At the top of a forklift's outer mast, a roller on each side guides the inner mast. This part is the roller's axle. The inner mast is lowered in from above first, so the axle must go in afterwards and come out again.

Distances are from the face of the outer web.

- Web: 12 mm thick, with a 22 mm hole; reachable from behind.
- The inner mast's web slides past at 44 mm.
- Roller: bore 35 mm, 19 mm wide, pressed on; its side must stay 2.2 mm from the sliding web.
- A bronze pad, 25 mm in diameter and 11 mm long, sits in the axle's nose, takes 2.9 kN of side thrust and needs 0.5 mm of play.
- A shim, nominally 1 mm, goes between axle and web to set that play.
- Radial load at the roller: about 7 kN.
- 300 a year.

Because the axle must be removable, it is clamped by one M20 screw through the web and not welded. I turn it from 42CrMo4, whose thread takes the screw's full preload.

The lengths add up from the web: 1 mm shim, 21.8 mm collar, 19 mm seat. That puts the roller's side at 41.8, 2.2 mm short of the sliding web. The seat is 35.02 mm, a light press fit.

The nose has a 25 mm pocket, 9.3 mm deep. The pad in it ends at 43.5 and so has its 0.5 mm of play, and it stands 1.7 mm proud of the roller. The thread runs through to the pocket; a 40 mm screw engages 27 mm and stays clear of the pad.

The collar is 44 mm across for a broad clamped face. The roller's 7 kN act 32 mm from the web: about 225 N·m, which a fully tightened M20 holds without the joint opening.

The part in OpenSCAD (millimetres):

```openscad
// Top stud. z = 0 is the collar's face on the shim, 1 mm from the outer web; z points to the sliding web.

$fn = 96;

WEB_T = 12;
OUTER_Y = 360.5;
INNER_Y = 304.5;
ROLLER_W = 19;
ROLLER_BORE = 35;
COLLAR = 22.8;
STUD_GAP = OUTER_Y - INNER_Y - WEB_T;  // from the outer web's face to the sliding web
THRUST_D = 25;
THRUST_L = 11;
THRUST_PLAY = 0.5;
THRUST_Z = STUD_GAP - THRUST_PLAY - THRUST_L;
STUD_SEAT = ROLLER_BORE / 2 + 0.01;
SHIM_T = 1;
eps = 0.01;

// Screwed on by its thread. The seat is m5.
module stud(collar, seat_length, thread) {
    end = collar + seat_length;
    seat = STUD_SEAT;
    rotate_extrude()
        polygon([
            [thread / 2, 0],
            [21.5, 0],
            [22, 0.5],
            [22, collar - 0.5],
            [21.5, collar],
            [seat, collar],
            [seat, end - 1],
            [seat - 0.6, end],
            [thread / 2, end]
        ]);
}

module pad_pocket(floor_z, mouth) {
    r = THRUST_D / 2;
    rotate_extrude()
        polygon([
            [0, floor_z],
            [r, floor_z],
            [r, mouth - 0.5],
            [r + 0.5, mouth],
            [r + 0.5, mouth + eps],
            [0, mouth + eps]
        ]);
}

difference() {
    stud(COLLAR - SHIM_T, ROLLER_W, thread = 20);
    pad_pocket(THRUST_Z - SHIM_T, COLLAR + ROLLER_W - SHIM_T);
}
```
